Upright of a stand that holds a small camera gimbal over a console. Heights are from its foot.

At the top it meets a level arm that runs forward: rectangular tube, 25.4 wide, 12.7 high, 1.2 wall, its axis at 327.75. The two are welded, and a cable must pass from one into the other. At the bottom the upright stands in a channel 26.4 mm wide, with its front face against the web. Two M5 screws from behind, at 10 and 48, pull it against threads in that web. The cable comes in from the front at 66; its plugs need a 12 mm hole.

Worst load: somebody leans on the gimbal's mount with 100 N, 144 mm in front of the upright's axis. Indoors, handled by students. One per rig, 100 rigs a year.

The upright carries 100 × 144 = 14.4 N·m along its whole height and has to be hollow for the cable. I take the arm's own tube, 25.4 x 12.7 x 1.2 mm in S235, with the broad side to the front. A 45° mitre then joins equal sections and stays open inside. The sawn length is 334 mm at the rear and 321 mm at the front.

The 12 mm cable hole goes through the front wall only. It is the weakest place: about 200 mm³ of modulus remains, so the stress is 72 MPa against a yield of 235. With the narrow side in front there would be just 7.9 mm of flat, too little for the hole.

Screws would crush a thin tube. The screw holes are therefore 5.5 mm in front but 8.2 mm behind, so that 8 mm steel sleeves slip in from the rear and bear on the inside of the front wall.

CAD program (FreeCAD, mm):

```python
"""Post."""

import FreeCAD as App
import Part
from FreeCAD import Vector

PLATE = 1.9
CLEAR = {2: 2.6, 3: 3.4, 5: 5.5}  # clearance holes
TUBE_W, TUBE_H, TUBE_WALL, TUBE_R = 25.4, 12.7, 1.2, 2.4
POST_FOOT = 30
POST_BOLTS = (40, 78)
POST_CABLE_Z = 96
SLEEVE_HOLE = 8.2
HARNESS_D = 6
GROMMET = (12, HARNESS_D, 16)
Z_HANGER = 366
ARM_Z = Z_HANGER - PLATE - TUBE_H / 2


def rounded_bar(width, height, radius, length):
    bar = Part.makeBox(width, height, length, Vector(-width / 2, -height / 2, 0))
    corners = [e for e in bar.Edges if e.BoundBox.ZLength > length / 2]
    return bar.makeFillet(radius, corners)


def tube(length):
    outside = rounded_bar(TUBE_W, TUBE_H, TUBE_R, length)
    inside = rounded_bar(TUBE_W - 2 * TUBE_WALL, TUBE_H - 2 * TUBE_WALL, TUBE_R - TUBE_WALL, length)
    return outside.cut(inside)


POST_LENGTH = ARM_Z - POST_FOOT  # along the axes, to the middle of the mitre, which is open inside

post = tube(POST_LENGTH + TUBE_H)
mitre = Part.Face(Part.makePolygon([
    Vector(-TUBE_W, -TUBE_H, POST_LENGTH - TUBE_H),
    Vector(-TUBE_W, 2 * TUBE_H, POST_LENGTH + 2 * TUBE_H),
    Vector(-TUBE_W, -TUBE_H, POST_LENGTH + 2 * TUBE_H),
    Vector(-TUBE_W, -TUBE_H, POST_LENGTH - TUBE_H),
])).extrude(Vector(2 * TUBE_W, 0, 0))
post = post.cut(mitre)

for z in POST_BOLTS:
    post = post.cut(Part.makeCylinder(CLEAR[5] / 2, 2 * TUBE_H, Vector(0, -TUBE_H, z - POST_FOOT), Vector(0, 1, 0)))
    # sleeves go in from behind, so that the bolts don't crush the tube
    post = post.cut(Part.makeCylinder(SLEEVE_HOLE / 2, TUBE_H, Vector(0, 0, z - POST_FOOT), Vector(0, 1, 0)))

# the harness goes in at the front
post = post.cut(Part.makeCylinder(GROMMET[0] / 2, TUBE_H, Vector(0, 0, POST_CABLE_Z - POST_FOOT), Vector(0, -1, 0)))

result = post.removeSplitter()
Part.show(result)
```
